A thin, flexible plastic hatch cover on a small survey boat is pulled down by four rubber latches. Between them its soft seal must still be squeezed evenly. We need a stiffener under the cover that also holds the latch keepers. 300 a year.

- Datum: centreline, and front edge of the hatch opening. That edge is 169 mm wide. The sides run straight to rear corners at x = ±110, y = 189. The rear edge curves inward, radius 209, to y = 158 on the centreline. These corners are where the edges would meet; all four are rounded, radius 7.
- The stiffener must drop into this opening with the cover.
- Keepers: two M3 screws each, 14 mm apart along the side edge, centred at (±78.6, 22.7) and (±96.5, 155.5). They come down through the 2 mm cover. No water may follow them.
- Each latch pulls down with 48 N. The seal pushes back with about 0.24 N/mm and is squeezed 1.5 mm.
- The cover grows noticeably in the sun.

The seal's longest free run is at the rear, 193 mm between keepers. A rib 4 mm wide and 10 mm deep has I = 333 mm⁴, so as a straight, simply supported aluminium beam it bends 5 x 0.24 x 193⁴ / (384 x 69,000 x 333) = 0.19 mm. The curve adds some twist, but that is small beside 1.5 mm of squeeze.

So the part is a closed ring of that section, cut from 10 mm 6061-T6 plate, following the opening with 2 mm of clearance. Cutting gives the curved rear edge without a tool. Under each keeper the ring widens into a lug, and the lugs run on into the corners. The M3 threads are blind, 5.3 mm deep in 10 mm of metal, so water cannot pass along a screw. The flat top leaves a full face for a bed of elastic adhesive, which lets the plastic grow without bowing. The bed must close round every screw, or water will creep from the cover's hole out between plastic and metal. The ring is tumbled and anodised.

The part in build123d (millimetres):

```python
"""Fore cover frame.

x points to port, y aft and z up from the frame's underside. The front edge of the hatch opening is at y = -286.
"""

import math
from build123d import *

SIDES = (1, -1)
CLEAR = {3: 3.4, 4: 4.5, 5: 5.5}  # clearance holes, ISO 273 medium
WALL = 2
SEAM_Z = 198
DECK_LEAN = 35
LEDGE_Z, SHOULDER_Z, DECK_Z, BROW_Z, TOE_Z = (SEAM_Z + h for h in (47, 86, 106, 120, 14))
TRUNK_HALF = 140
TRUNK = [(0, -377), (72, -377), (110, -322), (TRUNK_HALF, -100), (TRUNK_HALF, 472), (0, 472)]  # port half of its top
TRUNK_LEAN = (43, 36, DECK_LEAN, DECK_LEAN, 18)  # bow facet, cheek, fore side, aft side, back
FORE_FACET = 2
AFT_FACET = 3
RIM_Z = DECK_Z + 10
COVER_MARGIN = 11
COVER_R = 26
FORE_HATCH_Y, AFT_HATCH_Y, HOLLOW_R = (-305, -109), (125, 337), 190
OPENING_IN = 19
GASKET_FITTED = 3.5
FRAME_IN, FRAME_W, FRAME_T = OPENING_IN + 2, 4, {"fore": 10, "aft": 8}  # a stiff frame under each cover spreads the latches' pull along the gasket
FRAME_LUG_RUN = (-12, 12, 12, -12, 0, 0)  # a lug under each keeper; those of the fore cover run on into its corners
COVER_Z = RIM_Z + GASKET_FITTED + WALL
CROWN_IN = 40
LATCH_BLOCK = (24, 10, 8)
LATCH_TAP = 5.3
LATCH_SPAN = 14
FORE_LATCHES, AFT_LATCH = (54, 188), 331  # along their facets
KEEPER_IN = 39


def mirrored(half):
    """A closed outline from its port half."""
    return [p for p in half if p[0]] + [(-x, y) for x, y in reversed(half) if x]


def slope(degrees):
    return math.tan(math.radians(degrees))


def facet(k, side=1):
    """Plane of the trunk's k-th facet: origin at the fore end of its top edge, y up the slope, z outward."""
    a, b = (Vector(side * x, y, DECK_Z) for x, y in TRUNK[k : k + 2])
    along = (b - a).normalized() * side
    return Plane(a, x_dir=along, z_dir=along.cross(Vector(0, 0, 1)) + Vector(0, 0, slope(TRUNK_LEAN[k])))


def hatch_outline(which, inset):
    """Outline of the fore or aft cover, shrunk by inset. The fore one's rear edge curves inward."""
    with BuildSketch() as plan:
        if which == "fore":
            (x0, y0), (x1, y1) = TRUNK[2:4]
            taper = (x1 - x0) / (y1 - y0)
            ends = (FORE_HATCH_Y[0] + inset, 0)
            Polygon(*mirrored([(x0 + taper * (y - y0) - (COVER_MARGIN + inset) * math.hypot(1, taper), y) for y in ends]), align=None)
            with Locations((0, FORE_HATCH_Y[1] + HOLLOW_R)):
                Circle(HOLLOW_R + inset, mode=Mode.SUBTRACT)
        else:
            with Locations((0, sum(AFT_HATCH_Y) / 2)):
                Rectangle(2 * (TRUNK_HALF - COVER_MARGIN - inset), AFT_HATCH_Y[1] - AFT_HATCH_Y[0] - 2 * inset)
    return plan.face()


def hatch_plan(which, inset):
    """That outline with round corners."""
    with BuildSketch() as plan:
        add(hatch_outline(which, inset))
        fillet(plan.vertices(), COVER_R - inset if inset < COVER_R else CROWN_IN + COVER_R - inset)
    return plan.face()


def latch_frame(k, along, side):
    """On the trunk's top edge: x along it, y inboard, z up."""
    return facet(k, side).location * Pos(side * along, 0, 0) * Rot(DECK_LEAN - 90, 0, 0)


LATCHES = [latch_frame(FORE_FACET, along, side) for along in FORE_LATCHES for side in SIDES] + [latch_frame(AFT_FACET, AFT_LATCH, side) for side in SIDES]
COVER_LATCHES = {"fore": range(4), "aft": range(4, 6)}
KEEPER_IN_LATCH = Pos(0, KEEPER_IN, COVER_Z - DECK_Z)
KEEPERS = [at * KEEPER_IN_LATCH for at in LATCHES]
LATCH_HOLES = [Pos(side * LATCH_SPAN / 2, 0) for side in SIDES]
COVER_HOLES = {which: [(KEEPERS[k] * hole, CLEAR[3]) for k in latches for hole in LATCH_HOLES] for which, latches in COVER_LATCHES.items()}


def frame_plan(which):
    lugs = [up(-COVER_Z) * KEEPERS[k] * Pos(x, 0) for k in COVER_LATCHES[which] for x in {0, FRAME_LUG_RUN[k]}]
    with BuildSketch() as plan:
        add(hatch_plan(which, FRAME_IN))
        with BuildSketch(mode=Mode.SUBTRACT) as opening:
            add(hatch_outline(which, FRAME_IN + FRAME_W))
            with Locations(lugs):
                Rectangle(*LATCH_BLOCK[:2], mode=Mode.SUBTRACT)
            fillet(opening.vertices(), 3)
    return plan.face()


def frame_holes(which):
    return [up(FRAME_T[which] - COVER_Z) * at for at, _ in COVER_HOLES[which]]


def up(z):
    return Pos(0, 0, z)


which = "fore"

with BuildPart() as frame:
    extrude(frame_plan(which), FRAME_T[which])
    with Locations(frame_holes(which)):
        Hole(1.5, LATCH_TAP)

result = frame.part
```
